- Supports one cheek of a robot's swinging wrist head on the fixed knuckle, and carries a small cross shaft through its middle.
- Datum: the knuckle's flat face, outward positive. The face is Ø133, with a Ø48 hole 26 deep on the axis. Around it the metal is solid for 22.
- The cheek's ball bearing, 100 x 125 x 13, lies at 5 to 18.
- The cross shaft is Ø12. A gear's hub ends at -20, and a belt pulley's hub begins at 21; the pulley's Ø60 rim turns from 24 outward. Its belt runs from 26 outward to a second pulley in the cheek, and swings with the head.
- Shaft bearings are 12 x 28 x 8, the seal 12 x 24 x 6. Oil fills the knuckle; the belt outside must stay dry.
- Load on the cheek's bearing: about 3 kN radial, as the head swings ±125°.
- 150 a year.

Three fits share one axis here: the knuckle's hole, the large bearing and the cross shaft's two small ones. I turn them all on one slug of C45.

A Ø47.96 spigot, 20 long, centres the piece. It has 0.04 play, so the clamped face carries the radial load: four M8 screws of class 12.9, torqued, press with about 100 kN, and at a friction of 0.1 that holds 10 kN against 3. The large seat is Ø100.01, a light press, with a Ø106 shoulder behind the inner ring.

The bore holds the shaft bearings at its two ends, 33 apart, as far as gear and pulley allow. Between them it narrows to Ø24, which shoulders both bearings and takes the lip seal. Sealant on the flange closes the other way out for the oil.

Four M8 screws stand on a Ø82 circle. Their heads are sunk 9, 1 below the end face, because the belt sweeps over them 5 away from that face as the head swings. The counterbores come within 1.5 of the bearing seat, which is thin, so the seat is best finished after they are cut.

The part in CadQuery (millimetres):

```python
"""Trunnion. z runs outward along its axis from the knuckle's centre; the knuckle's flat face, the brief's datum, lies at z = 54."""

import cadquery as cq

PLAY = 0.04  # on a diameter; it comes off the shaft
SEAT = 0.01  # on a diameter, tight at a bearing ring (k5, N7)

KNUCKLE_HALF = 54
TRUNNION_PILOT = 48
CHEEK_FLOOR = 72
CROSS_BEARINGS = (34, 67)
CHEEK_PULLEY_Y = 75

# pilot, bearing seat and flange
part = (
    cq.Workplane("XY", origin=(0, 0, CROSS_BEARINGS[0]))
    .circle((TRUNNION_PILOT - PLAY) / 2)
    .extrude(KNUCKLE_HALF - CROSS_BEARINGS[0])
    .faces(">Z").workplane()
    .circle((100 + SEAT) / 2)
    .extrude(CHEEK_FLOOR - KNUCKLE_HALF)
    .faces(">Z").workplane()
    .circle(106 / 2)
    .extrude(CHEEK_PULLEY_Y - CHEEK_FLOOR)
)

# bore with a bearing seat at each end
part = (
    part.faces(">Z").workplane()
    .cboreHole(24, 28 - SEAT, CHEEK_PULLEY_Y - CROSS_BEARINGS[1])
    .faces("<Z").workplane()
    .hole(28 - SEAT, 8)
)

# both ends are chamfered
part = part.faces("<Z or >Z").edges().chamfer(0.5)

# four M8 socket screws, heads sunk
result = (
    part.faces(">Z").workplane(origin=(0, 0, CHEEK_PULLEY_Y))
    .polarArray(41, 45, 360, 4)
    .cboreHole(9, 15, 9)
)
```
